- Slides along a printer's bridge and carries its extruder, about 0.5 kg.
- Datum: upper rod's axis at mid-carriage; x along the rod, y back.
- Rods: 8 mm, at z 0 and −26. Bushings to suit them measure 15 × 24 mm.
- Extruder: sits on z 19, centred at y −41, with M4 screws at x ±25. Its rim drops 3.5 mm round an opening of 64 × 24 mm, and is cut away behind y −37 from x −34 to 14.75. A 15.9 mm hot barrel hangs from its centre and comes in from the front.
- Belt arm: bolts on at y 10.5 with an M4 screw through x −5, z −13; it has an upright groove, 3.3 × 1.8 mm, at x 2.5. Belt pull reaches 45 N along x, at y 40.
- Cable clip: 2.9 mm screw at (−20, 7.25), z 19.
- Behind y −18, stay within x ±26.
- 200 a year.

The belt pulls 40 mm behind the rods and twists the carriage. Two bushings go on the upper rod, 25 mm between centres, and meet a stall with 45 × 40 / 25 = 72 N each. The third, on the lower rod, stops the extruder's weight from tipping it forwards.

A core 25 mm wide holds the bushings, and wings extend it to 50 mm, where cable ties secure the upper pair. The core is slit between its bores; the belt arm's own screw crosses the slit's front and back walls and draws them onto the bushings. A small key stops the arm from turning.

The 3.5 mm shelf measures 63.5 × 23.5 mm, leaving 0.25 mm all round inside the extruder's rim. A 17 mm slot admits the barrel. Two curved webs, 2.8 and 4 mm thick, carry the shelf.

It is printed in ABS, shelf down. The bores lie flat, so they have teardrop crowns and are reamed. The right wing juts out 12.5 mm, 11.5 mm above the printer's bed, and needs a support under it.

The model, in CadQuery:

```python
"""X carriage. About the upper rod's axis: a slit core that the arm's screw draws shut on three LM8UU, wings for their ties, and the extruder's shelf on two curved webs."""

from math import cos, radians, sin, tan
import cadquery as cq

BUSH_D = 15
CLEAR = {3: 3.4, 4: 4.5, 8: 8.4}
PILOT = {2.2: 1.7, 2.9: 2.3}
LEAD_IN = 0.5
TIE_W = 2.5
CABLE_CLIP_PILOT_L = 8.6
BASE_TOP = 63
DECK_T = 6
DECK_Z = BASE_TOP - DECK_T
Y_ROD_Z = 67.5
TIE_DEPTH = Y_ROD_Z - DECK_Z
X_ROD_Y = -21
X_ROD_ZS = (241, 215)
CARRIAGE_X, CARRIAGE_W, CARRIAGE_CORE_W, CARRIAGE_TOP = 25, 50, 25, 260
CARRIAGE_R, WING_FRONT, X_TIE_X = TIE_DEPTH, 4, 20
WAIST_DEPTH, WAIST_Z, CARRIAGE_SLIT = 2, -6, 1.2
CROWN_ANGLE, CROWN_DEPTHS = 50, (9.5, 7.75)  # the upper seat's runs into the slit, and the lower one's is bridged
SHELF_T, SHELF_SLOT, SHELF_KNEE, SHELF_BLEND = 3.5, 17, 5, 2
RIGHT_WEB_T, LEFT_WEB_T, WEB_TIP_Y = 4, 2.8, -8
WEB_BELLY_Y, LEFT_WEB_ZS, RIGHT_WEB_ZS = -30, (6, -3, -18), (11.5, 7, WAIST_Z)  # the lower edge at tip, belly and core, from the upper rod's axis
ARM_SCREW_AT, ARM_KEY_X, ARM_KEY = (20, 228), 27.5, (3, 1.5)
CARRIAGE_CLIP_AT = (-X_TIE_X, (WING_FRONT + CARRIAGE_R) / 2)
NOZZLE_Y = -62
FOOT_HOLES = 50
FOOT_HALF = 34
BODY_HALF = 14
FOOT_CORNER_R = 8
RIM_T = 2
RIM_PLAY = 0.25


def block(xs, ys, zs):
    size = [abs(b - a) for a, b in (xs, ys, zs)]
    return cq.Workplane("XY").box(*size, centered=False).translate((min(xs), min(ys), min(zs)))


def both(half):
    return (-half, half)


def shelf_web(plan, heights):
    """A web under the shelf. Its lower edge is an arc from its tip to the core."""
    under = top - SHELF_T
    web = (
        cq.Workplane("YZ")
        .moveTo(tip, heights[0])
        .threePointArc((WEB_BELLY_Y, heights[1]), (waist, heights[2]))
        .lineTo(waist, under)
        .lineTo(tip, under)
        .close()
        .extrude(FOOT_HALF, both=True)
    )
    outline = cq.Workplane("XY", origin=(0, 0, under)).polyline(plan).close().extrude(heights[-1] - under)
    return web.intersect(outline)


top, lower, nozzle, core, waist = CARRIAGE_TOP - X_ROD_ZS[0], X_ROD_ZS[1] - X_ROD_ZS[0], NOZZLE_Y - X_ROD_Y, CARRIAGE_CORE_W / 2, WAIST_DEPTH - CARRIAGE_R
ear, half, corner = (size - RIM_T - RIM_PLAY for size in (FOOT_HALF, BODY_HALF, FOOT_CORNER_R))
knee, tip, lean = nozzle + SHELF_KNEE, nozzle + WEB_TIP_Y, radians(CROWN_ANGLE)
left = [(-core, waist), (-core, -CARRIAGE_R), (-ear, knee), (-ear, nozzle - half + corner), (LEFT_WEB_T - ear, nozzle - half + corner), (LEFT_WEB_T - ear, knee - 1), (LEFT_WEB_T - core, -CARRIAGE_R - 2), (LEFT_WEB_T - core, waist)]
right = [(core, waist), (core - RIGHT_WEB_T, waist), (core - RIGHT_WEB_T, tip), (core, tip)]

carriage = (
    cq.Workplane("YZ")
    .polyline([(CARRIAGE_R, lower), (CARRIAGE_R, top), (-CARRIAGE_R, top), (-CARRIAGE_R, WAIST_Z + WAIST_DEPTH), (waist, WAIST_Z), (waist, lower)])
    .close()
    .extrude(core, both=True)
    .union(cq.Workplane("YZ", origin=(0, 0, lower)).circle(CARRIAGE_R).extrude(core, both=True))
    .union(block(both(CARRIAGE_W / 2), (WING_FRONT, CARRIAGE_R), both(BUSH_D / 2)))
    .union(block((-CARRIAGE_W / 2, 0), (WING_FRONT, CARRIAGE_R), (0, top)))  # carries the loom's clip
)

gusset = (
    cq.Workplane("XY", origin=(0, 0, top))
    .polyline([(-core, -CARRIAGE_R), (-ear, knee), (-ear, nozzle), (core, nozzle), (core, -CARRIAGE_R)])
    .close()
    .extrude(-SHELF_T)
)
shelf = (
    cq.Workplane("XY", origin=(0, nozzle, top))
    .rect(2 * ear, 2 * half)
    .extrude(-SHELF_T)
    .edges("|Z")
    .fillet(corner)
    .union(gusset)
    .edges(cq.selectors.NearestToPointSelector((core, nozzle + half, top - SHELF_T / 2)))
    .fillet(SHELF_BLEND)
    .faces(">Z")
    .workplane(origin=(0, nozzle, top))
    .pushPoints([(x, 0) for x in both(FOOT_HOLES / 2)])
    .hole(CLEAR[4])
    .pushPoints([(0, -half)])
    .slot2D(2 * half + SHELF_SLOT, SHELF_SLOT, 90)
    .cutThruAll()
)

carriage = (
    carriage.union(shelf)
    .union(shelf_web(left, LEFT_WEB_ZS))
    .union(shelf_web(right, RIGHT_WEB_ZS))
    .union(block([ARM_KEY_X - CARRIAGE_X + u for u in both(ARM_KEY[0] / 2)], (CARRIAGE_R, CARRIAGE_R + ARM_KEY[1]), (lower + 6, top)))  # key for the belt arm
)

upper_seat = cq.Workplane("YZ").circle(BUSH_D / 2).extrude(CARRIAGE_W / 2, both=True)
lower_seat = (
    cq.Workplane("XY", origin=(0, 0, lower))
    .polyline([(-core, 0), (-core, BUSH_D / 2), (core - LEAD_IN, BUSH_D / 2), (core, BUSH_D / 2 + LEAD_IN), (core, 0)])
    .close()
    .revolve(360, (0, 0), (1, 0))
)
carriage = carriage.cut(upper_seat).cut(lower_seat).cut(block(both(core), both(CARRIAGE_SLIT / 2), (lower, 0)))

# the seats are teardrops, to print without support
for z, depth in zip((0, lower), CROWN_DEPTHS):
    flank = [(BUSH_D / 2 * cos(lean), BUSH_D / 2 * sin(lean)), ((BUSH_D / 2 / sin(lean) - depth) * tan(lean), depth)]
    crown = [(u, z - v) for u, v in flank[::-1]] + [(-u, z - v) for u, v in flank]
    carriage = carriage.cut(cq.Workplane("YZ").polyline(crown).close().extrude(core, both=True))

tie_slot = block((-X_TIE_X - TIE_W / 2 - 0.4, -X_TIE_X + TIE_W / 2 + 0.4), (0, CARRIAGE_R), (BUSH_D / 2, BUSH_D / 2 + 1.8))
arm_screw = (
    cq.Workplane("XZ", origin=(ARM_SCREW_AT[0] - CARRIAGE_X, waist, ARM_SCREW_AT[1] - X_ROD_ZS[0]))
    .circle(CLEAR[4] / 2)
    .extrude(-2 * CARRIAGE_R)
)
clip_pilot = cq.Workplane("XY", origin=(*CARRIAGE_CLIP_AT, top)).circle(PILOT[2.9] / 2).extrude(-CABLE_CLIP_PILOT_L)

result = carriage.cut(tie_slot).cut(arm_screw).cut(clip_pilot)
```
